This body of a small indoor servo, 200,000 a year, carries the motor below and gears above, clamped between two covers, 40.1 × 19.4 mm at height 5 mm and 40.5 × 19.8 mm at 26 mm, by 2 mm screws on 36 × 15.3 mm. On its centreline, with x from mid-length and heights from the servo's underside, it holds a 9 × 2.5 mm bearing at x −10.1 (21.5 to 24 mm, 190 N) above a potentiometer with a 6.9 mm pilot (face at 16.5 mm, held by a 2 mm tapping screw at x −4.2, y 4.95), a 3.6 mm bush at x 0.9 (22.4 to 24.1 mm, 150 N), and a 1.98 mm axle at x 9.9 (from 26.7 mm up, 23 N). The 17 mm motor at x 10.35 has its face at 22.4 mm, a 5 mm boss and two M1.6 screws 11 mm apart; its 3.84 mm pinion reaches 25.6 mm and meets a 16.3 mm wheel on x 0.9, while a gear with an 8.3 mm recess turns round x 9.9 from 25.8 to 28.6 mm. A control board 16.9 mm wide and 1 mm thick, from x −18.8 to 0.5, goes in from below and needs ledges that stop its top at 8.5 mm.

The axle stands almost over the motor pinion, so the case needs a deck with a hood on it. Glass-filled nylon, injection moulded, forms both with all the seats in one shot.

- **Deck:** 1.6 mm thick. The bearing loads its seat with 190 / (9 × 2.2) = 10 MPa and the bush with 150 / (3.6 × 1.2) = 35 MPa.
- **Hood:** 3.4 mm radius, which leaves 0.3 mm inside the turning recess. A post on its roof gives the axle a socket 1.7 mm deep.
- **Mould:** the hood's inside tapers 3° and is formed by a core through the motor's pilot bore. The side toward the wheel is open, so no slide is needed.
- **Motor:** the pilot bore is 5.05 mm and closed all round, so the boss can shift only 0.025 mm and the mesh keeps its distance.
- **Walls:** 1.0 to 1.3 mm round the motor's room, with 0.5° draft. A lip 1 mm high locates the upper cover.

The part in FreeCAD (millimetres):

```python
"""Middle case."""

import FreeCAD as App
import Part
from FreeCAD import Vector
from math import cos, radians, sin, sqrt, tan

LENGTH, WIDTH, CORNER_R = 40.5, 19.8, 1.5
DRAFT = 0.5  # on walls that are otherwise square
LOWER_SEAM = 5.0
UPPER_SEAM = 26.0
ROOM_L, GEAR_ROOM_W, MOTOR_ROOM_W, ROOM_CORNER_R, ROOT_R = 38.2, 17.85, 17.45, 0.6, 0.3
WALL = 1.1
DECK_Z = 24.0
DECK_UNDER_Z = 22.4
SCREW_PITCH, COLUMN_R = (36.0, 15.3), 2.0
SCREW_D = 2.0
SCREW_CLEAR_D = 2.2
SCREW_PILOT_D = 1.6
LIP_T, LIP_H, LIP_PLAY, LEAD_IN = 0.8, 1.0, 0.06, 0.3
CLEAR = 0.3  # round whatever turns


class Gear:
    """Spur teeth of 20 degrees."""

    def __init__(self, module, teeth, shift, thinning):
        self.module = module
        self.teeth = teeth
        self.shift = shift
        self.thinning = thinning

    @property
    def pitch_r(self):
        return self.module * self.teeth / 2

    @property
    def tip_r(self):
        return self.pitch_r + self.module * (1 + self.shift)


SHIFT = 0.4
PINION, WHEEL = (SHIFT, 0.01), (-SHIFT, 0.04)  # shift and thinning; the backlash takes up the scatter of the moulded seats
MOTOR_PINION, WHEEL_1 = Gear(0.3, 10, *PINION), Gear(0.3, 53, -SHIFT, 0.06)  # more backlash at the motor; the finest hob
PINION_2, WHEEL_3 = Gear(0.3, 12, *PINION), Gear(0.3, 48, *WHEEL)
PINION_3, OUTPUT_WHEEL = Gear(0.4, 13, *PINION), Gear(0.4, 42, *WHEEL)
OUTPUT_X = -10.1
CENTRE_X = OUTPUT_X + OUTPUT_WHEEL.pitch_r + PINION_3.pitch_r
SECOND_X = CENTRE_X + WHEEL_3.pitch_r + PINION_2.pitch_r
MOTOR_X = CENTRE_X + WHEEL_1.pitch_r + MOTOR_PINION.pitch_r
EDGE = 0.1
BUSH = (3.6, 1.7)
BUSH_WALL = 1.0
HOOD_R, HOOD_UNDER_Z, HOOD_TOP_Z, HOOD_WINDOW_X, SHUT_OFF = 3.4, 25.8, 26.7, 9.5, 3.0
POST_R, POST_TOP_Z, POST_SOCKET_D = 1.85, 28.4, 1.96
LOWER_BEARING, LOWER_BEARING_Z = (4.0, 9.0, 2.5), 21.5  # 618/4, open
RING_WALL = 1.2
RING_PRESS = 0.08
MOTOR_D = 17.0
MOTOR_PLAY = 0.1
MOTOR_BORE = 5.05
MOTOR_SCREW_PITCH = 11.0
MOTOR_SCREW_CLEAR_D, MOTOR_SCREW_SEAT_D, MOTOR_SCREW_SEAT = 1.8, 3.5, 0.4
PARTITION_Z = 7.5
PARTITION_END_X = 4.4
POT_Z = 16.5
POT_PILOT_D = 6.9
POT_FLOAT = 0.4  # play of pilot and lug: the output shaft centres the potentiometer before its screw is tightened
POT_LUG_R = 7.7
POT_LUG_ANGLE = 40
POT_PILOT_DEPTH = 5.6
BOARD_Z = 7.5
BOARD_T = 1.0
LEDGE_X, LEDGE_W, LEDGE_Y = (-14.3, -1.2), 1.1, 7.5
LEAN = tan(radians(DRAFT))
POT_SCREW_AT = (OUTPUT_X + POT_LUG_R * cos(radians(POT_LUG_ANGLE)), POT_LUG_R * sin(radians(POT_LUG_ANGLE)))


def outline(corners, z):
    """A closed wire with square corners, each given as x, y and its rounding radius."""
    bends = []
    for i, (x, y, r) in enumerate(corners):
        corner = Vector(x, y, z)
        last, following = corners[i - 1], corners[(i + 1) % len(corners)]
        back = (Vector(last[0], last[1], z) - corner).normalize()
        ahead = (Vector(following[0], following[1], z) - corner).normalize()
        bends.append((corner + back * r, corner + (back + ahead) * (r * (1 - sqrt(0.5))), corner + ahead * r))
    edges = []
    for i, (start, middle, end) in enumerate(bends):
        edges.append(Part.LineSegment(bends[i - 1][2], start).toShape())
        if corners[i][2] > 0:
            edges.append(Part.Arc(start, middle, end).toShape())
    return Part.Wire(edges)


def rectangle(x, y, length, width, z, radius=0.0):
    """A rectangle about x, y."""
    a, b = length / 2, width / 2
    return outline([(x + a, y - b, radius), (x + a, y + b, radius), (x - a, y + b, radius), (x - a, y - b, radius)], z)


def room_outline(width, z, inset=0.0):
    """The room between the walls and the four screw columns."""
    column_r = COLUMN_R + inset
    corner_r = max(ROOM_CORNER_R - inset, 0.0)
    wall_x, wall_y = ROOM_L / 2 - inset, width / 2 - inset
    column_x, column_y = SCREW_PITCH[0] / 2 - column_r, SCREW_PITCH[1] / 2 - column_r
    quarter = [(wall_x, column_y, corner_r), (column_x, column_y, column_r), (column_x, wall_y, corner_r)]
    corners = list(quarter)
    corners += [(-x, y, r) for x, y, r in reversed(quarter)]
    corners += [(-x, -y, r) for x, y, r in quarter]
    corners += [(x, -y, r) for x, y, r in reversed(quarter)]
    return outline(corners, z)


def room(width, z0, z1, inset=0.0, draft=DRAFT):
    """The room from z0, narrower by its draft at z1."""
    wires = [room_outline(width, z, inset + tan(radians(draft)) * abs(z - z0)) for z in (z0, z1)]
    return Part.makeLoft(wires, True, True)


def partition_outline(z, inset=0.0):
    """The wall round the motor, with its two ends that reach into the side walls."""
    outer_r, inner_r = pocket_r + WALL - inset, pocket_r + inset
    x0, x1 = PARTITION_END_X - WALL + inset, PARTITION_END_X - inset
    end_y = into_wall / 2 - inset
    outer_y = sqrt(outer_r**2 - (MOTOR_X - x0) ** 2)
    inner_y = sqrt(inner_r**2 - (MOTOR_X - x1) ** 2)
    edges = [Part.Arc(Vector(x0, -outer_y, z), Vector(MOTOR_X - outer_r, 0, z), Vector(x0, outer_y, z)).toShape()]
    edges += Part.makePolygon([Vector(x0, outer_y, z), Vector(x0, end_y, z), Vector(x1, end_y, z), Vector(x1, inner_y, z)]).Edges
    edges.append(Part.Arc(Vector(x1, inner_y, z), Vector(MOTOR_X - inner_r, 0, z), Vector(x1, -inner_y, z)).toShape())
    edges += Part.makePolygon([Vector(x1, -inner_y, z), Vector(x1, -end_y, z), Vector(x0, -end_y, z), Vector(x0, -outer_y, z)]).Edges
    return Part.Wire(edges)


def hood_inside_r(z):
    return MOTOR_BORE / 2 - tan(radians(SHUT_OFF)) * (z - DECK_Z)


def hood_room():
    """The motor's pilot bore, closed all round, and the tapered room for its pinion above it."""
    bore = Part.makeCylinder(MOTOR_BORE / 2, DECK_Z - DECK_UNDER_Z, Vector(MOTOR_X, 0, DECK_UNDER_Z))
    return bore.fuse(Part.makeCone(MOTOR_BORE / 2, hood_inside_r(HOOD_UNDER_Z), HOOD_UNDER_Z - DECK_Z, Vector(MOTOR_X, 0, DECK_Z)))


narrowing = 2 * LEAN * (UPPER_SEAM - LOWER_SEAM)
case = Part.makeLoft([
    rectangle(0, 0, LENGTH, WIDTH, UPPER_SEAM, CORNER_R),
    rectangle(0, 0, LENGTH - narrowing, WIDTH - narrowing, LOWER_SEAM, CORNER_R - narrowing / 2),
], True, True)

# The lip that locates the top case, and the well over the gear deck
case = case.fuse(room(GEAR_ROOM_W, UPPER_SEAM, UPPER_SEAM + LIP_H, LIP_PLAY, SHUT_OFF)).removeSplitter()
case = case.cut(room(GEAR_ROOM_W, UPPER_SEAM + LIP_H, DECK_Z, LIP_PLAY + LIP_T + EDGE))
gap_x, gap_w = CENTRE_X - WALL - WHEEL_1.tip_r / 2, 2 * (WHEEL_1.tip_r + CLEAR)
case = case.cut(Part.makeBox(WHEEL_1.tip_r, gap_w, UPPER_SEAM - DECK_Z, Vector(gap_x, -gap_w / 2, DECK_Z)))
case = case.cut(Part.makeBox(WHEEL_1.tip_r, WIDTH, LIP_H, Vector(gap_x, -WIDTH / 2, UPPER_SEAM)))

# Room for motor, potentiometer and board
case = case.cut(room(MOTOR_ROOM_W, LOWER_SEAM, DECK_UNDER_Z)).removeSplitter()
case = case.makeFillet(ROOT_R, [e for e in case.Edges if all(abs(v.Z - DECK_UNDER_Z) < 0.01 for v in e.Vertexes)])
half_h = (UPPER_SEAM - LOWER_SEAM) / 2
for x in (-SCREW_PITCH[0] / 2, SCREW_PITCH[0] / 2):
    for y in (-SCREW_PITCH[1] / 2, SCREW_PITCH[1] / 2):
        case = case.cut(Part.makeCone(SCREW_CLEAR_D / 2 + LEAN * half_h, SCREW_CLEAR_D / 2, half_h, Vector(x, y, LOWER_SEAM)))
        case = case.cut(Part.makeCone(SCREW_CLEAR_D / 2, SCREW_CLEAR_D / 2 + LEAN * half_h, half_h, Vector(x, y, UPPER_SEAM - half_h)))
pocket_r, into_wall = MOTOR_D / 2 + MOTOR_PLAY, MOTOR_ROOM_W + WALL
partition = Part.makeLoft([
    partition_outline(DECK_UNDER_Z),
    partition_outline(PARTITION_Z, LEAN * (DECK_UNDER_Z - PARTITION_Z)),
], True, True)
case = case.fuse(partition).removeSplitter()
ledge_z, ledge_l = BOARD_Z + BOARD_T, into_wall / 2 - LEDGE_Y
narrowing = 2 * LEAN * (DECK_UNDER_Z - ledge_z)
for x in LEDGE_X:
    for side in (-1, 1):
        y = side * (LEDGE_Y + into_wall / 2) / 2
        ledge = Part.makeLoft([
            rectangle(x, y, LEDGE_W, ledge_l, DECK_UNDER_Z),
            rectangle(x, y, LEDGE_W - narrowing, ledge_l - narrowing, ledge_z),
        ], True, True)
        case = case.fuse(ledge)
case = case.removeSplitter()

# Seat of the lower bearing, with the potentiometer's pilot and screw boss under it
seat_d, pilot_r = LOWER_BEARING[1] - RING_PRESS, (POT_PILOT_D + POT_FLOAT) / 2
for at, radius in (((OUTPUT_X, 0), seat_d / 2 + RING_WALL), (POT_SCREW_AT, SCREW_D + EDGE)):
    boss = Part.makeCone(radius, radius + LEAN * (DECK_UNDER_Z - POT_Z), DECK_UNDER_Z - POT_Z, Vector(*at, POT_Z))
    case = case.fuse(boss).removeSplitter()
case = case.cut(Part.makeCylinder(seat_d / 2, DECK_Z - LOWER_BEARING_Z, Vector(OUTPUT_X, 0, LOWER_BEARING_Z)))
case = case.cut(Part.makeCone(seat_d / 2, seat_d / 2 + LEAD_IN, LEAD_IN, Vector(OUTPUT_X, 0, DECK_Z - LEAD_IN)))
case = case.cut(Part.makeCylinder(pilot_r, DECK_Z - POT_Z, Vector(OUTPUT_X, 0, POT_Z)))
case = case.cut(Part.makeCone(pilot_r + LEAD_IN, pilot_r, LEAD_IN, Vector(OUTPUT_X, 0, POT_Z)))
case = case.cut(Part.makeCylinder(SCREW_PILOT_D / 2, POT_PILOT_DEPTH, Vector(*POT_SCREW_AT, POT_Z)))
case = case.cut(Part.makeCone(SCREW_PILOT_D / 2 + LEAD_IN, SCREW_PILOT_D / 2, LEAD_IN, Vector(*POT_SCREW_AT, POT_Z)))

# Seat of the centre axle's bush
bush_r = BUSH[0] / 2
bush_seat = Part.makeCylinder(bush_r + BUSH_WALL, WALL, Vector(CENTRE_X, 0, DECK_UNDER_Z - WALL))
bush_seat = bush_seat.cut(Part.makeCylinder(pocket_r + WALL / 2, WALL, Vector(MOTOR_X, 0, DECK_UNDER_Z - WALL)))
case = case.fuse(bush_seat).removeSplitter()
case = case.cut(Part.makeCylinder(bush_r, DECK_Z - DECK_UNDER_Z, Vector(CENTRE_X, 0, DECK_UNDER_Z)))
case = case.cut(Part.makeCone(bush_r, bush_r + EDGE, LEAD_IN, Vector(CENTRE_X, 0, DECK_Z - LEAD_IN)))

# The hood over the motor pinion, which carries the second axle, and the motor's screws
# It is open toward wheel 1, and there its roof keeps within the pilot bore, so the mould needs no slide
hood = Part.makeCylinder(HOOD_R, HOOD_TOP_Z - DECK_Z, Vector(MOTOR_X, 0, DECK_Z))
hood = hood.common(Part.makeBox(2 * HOOD_R, 4 * HOOD_R, HOOD_TOP_Z - DECK_Z, Vector(HOOD_WINDOW_X, -2 * HOOD_R, DECK_Z)))
case = case.fuse(hood).removeSplitter()
case = case.cut(hood_room())
roof = Part.makeCone(hood_inside_r(HOOD_UNDER_Z), hood_inside_r(HOOD_TOP_Z), HOOD_TOP_Z - HOOD_UNDER_Z, Vector(MOTOR_X, 0, HOOD_UNDER_Z))
case = case.fuse(roof).removeSplitter()
post_h = POST_TOP_Z - HOOD_TOP_Z
case = case.fuse(Part.makeCone(POST_R + EDGE / 2, POST_R, post_h, Vector(SECOND_X, 0, HOOD_TOP_Z))).removeSplitter()
case = case.cut(Part.makeCylinder(POST_SOCKET_D / 2, post_h, Vector(SECOND_X, 0, HOOD_TOP_Z)))
case = case.cut(Part.makeCone(POST_SOCKET_D / 2, POST_SOCKET_D / 2 + EDGE, EDGE, Vector(SECOND_X, 0, POST_TOP_Z - EDGE)))
case = case.cut(Part.makeCone(MOTOR_BORE / 2 + LEAD_IN, MOTOR_BORE / 2, LEAD_IN, Vector(MOTOR_X, 0, DECK_UNDER_Z)))
for y in (-MOTOR_SCREW_PITCH / 2, MOTOR_SCREW_PITCH / 2):
    case = case.cut(Part.makeCylinder(MOTOR_SCREW_CLEAR_D / 2, DECK_Z - DECK_UNDER_Z, Vector(MOTOR_X, y, DECK_UNDER_Z)))
    case = case.cut(Part.makeCylinder(MOTOR_SCREW_SEAT_D / 2, MOTOR_SCREW_SEAT, Vector(MOTOR_X, y, DECK_Z - MOTOR_SCREW_SEAT)))

result = case.removeSplitter()
Part.show(result)
```
